- Floor and chassis of a 6 kg centrifuge; every inner unit is fitted to it in the open.
- Datum: rotor axis, x forward. Room inside the housing: x -95 to 166, y ±101.
- Four feet, M3: (131, ±87), (-80, ±68).
- Motor dampers, M4: radius 42 at 30°, 150°, 270°.
- Burst-guard posts, M6: radius 90 at 54°, 137°, 223°, 285°.
- Housing, M4: (145, ±62). Rear panel, M4: (-79, ±45).
- Lid lock, M4: (58.3, -66.1), (70.3, -54.1); its emergency rod enters at (81.6, -48.4).
- Power supply, M3: 95.25 × 44.45 pattern about (-6, 72). Main board, M3: 66 × 102 about (98, 18).
- A screwdriver must reach (-65, ±84) from below.
- Brake resistor and thermostat, M3, near (-12, -68).
- Cooling air enters here; an earth point is needed.
- A hand may add 100 N from above. 4,000 a year.

Everything bolts down to one level, so the base can stay a flat plate without a single bend. S235, 3 mm thick, is laser cut in one pass with its plain holes and slots, which keeps the pattern true and needs no press tool. Zinc plating protects it and lets it serve as an earth.

- The outline is 258 × 201 mm with a bowed front that follows the housing.
- Feet, brake resistor and thermostat use seven M3 threads tapped straight into the plate, which saves nuts.
- Supply and main board stand on eight pressed-in standoffs in 4.2 mm holes.
- Fourteen slots of 3 × 40 mm let air in, half under the motor and half under the main board.
- Two 8 mm holes let the screwdriver through, and a 7.1 mm hole holds the guide for the emergency rod.
- An earth stud is pressed in at (-60, 30).

The model, in build123d:

```python
"""Base."""

from math import cos, radians, sin
from build123d import *

FEET = ((131, -87), (131, 87), (-80, -68), (-80, 68))
PLATE_T = 3
NOSE_SCREWS = ((145, -62), (145, 62))
REAR_SCREWS = ((-79, -45), (-79, 45))
EAR_SCREWS = ((-65, -84), (-65, 84))
DRIVER_HOLE = 8
BASE_VENTS, VENT = [(x, 0) for x in range(-24, 25, 8)] + [(x, 15) for x in range(76, 125, 8)], (3, 40)
BASE_EARTH = (-60, 30)
GUARD_D = 170
POST_D = 10
POSTS = [((GUARD_D + POST_D) / 2 * cos(radians(a)), (GUARD_D + POST_D) / 2 * sin(radians(a))) for a in (54, 137, 223, 285)]
SUPPLY_PITCH = (95.25, 44.45)
SUPPLY_AT = (-6, 72)
SUPPLY_SCREWS = [(SUPPLY_AT[0] + x * SUPPLY_PITCH[0] / 2, SUPPLY_AT[1] + y * SUPPLY_PITCH[1] / 2) for x in (-1, 1) for y in (-1, 1)]
BRAKE_AT = (-12, -68)
BRAKE_HOLES = ((-19.85, -10.7), (19.85, 10.7))
BRAKE_SCREWS = [(BRAKE_AT[0] + x, BRAKE_AT[1] + y) for x, y in BRAKE_HOLES]
CUT_OUT_AT = (-6, -55)
MAIN_AT = (98, 18)
MAIN_HOLES = [(x, y) for x in (-33, 33) for y in (-51, 51)]
STANDOFFS = SUPPLY_SCREWS + [(MAIN_AT[0] + x, MAIN_AT[1] + y) for x, y in MAIN_HOLES]
DAMPER_R = 42
DAMPER_ANGLES = (30, 150, 270)
DAMPERS = [(DAMPER_R * cos(radians(a)), DAMPER_R * sin(radians(a))) for a in DAMPER_ANGLES]
STRIKER_AT = (71, -59)
LOCK = Plane((*STRIKER_AT, 0), (1, 1, 0), (1, -1, 0))
RELEASE_AT = 15
GUIDE_D = 7.1
FRAME_NUTS = ((-14, -4), (3, -4))
LOCK_SCREWS = [tuple(LOCK.from_local_coords((x, 0, z)))[:2] for x, z in FRAME_NUTS]
RELEASE_HOLE = tuple(LOCK.from_local_coords((RELEASE_AT, 0, 0)))[:2]
CLEAR_4 = 4.5
CLEAR_6 = 6.6
CLINCH_3 = 4.2
BASE_TAPS = (*FEET, *BRAKE_SCREWS, CUT_OUT_AT)

with BuildPart() as part:
    with BuildSketch():
        with BuildLine():
            Polyline((140, 100.5), (-94, 100.5), (-94, -100.5), (140, -100.5))
            ThreePointArc((140, -100.5), (164, 0), (140, 100.5))
        make_face()
        fillet(vertices(), 4)
        for places, d in ((BASE_TAPS, 3), ((*NOSE_SCREWS, *REAR_SCREWS, *DAMPERS, *LOCK_SCREWS), CLEAR_4), (POSTS, CLEAR_6), (STANDOFFS, CLINCH_3),
                          ([BASE_EARTH], 4), ([RELEASE_HOLE], GUIDE_D), (EAR_SCREWS, DRIVER_HOLE)):
            with Locations(*places):
                Circle(d / 2, mode=Mode.SUBTRACT)
        with Locations(*BASE_VENTS):
            SlotOverall(VENT[1], VENT[0], rotation=90, mode=Mode.SUBTRACT)
    extrude(amount=PLATE_T)

result = part.part
```
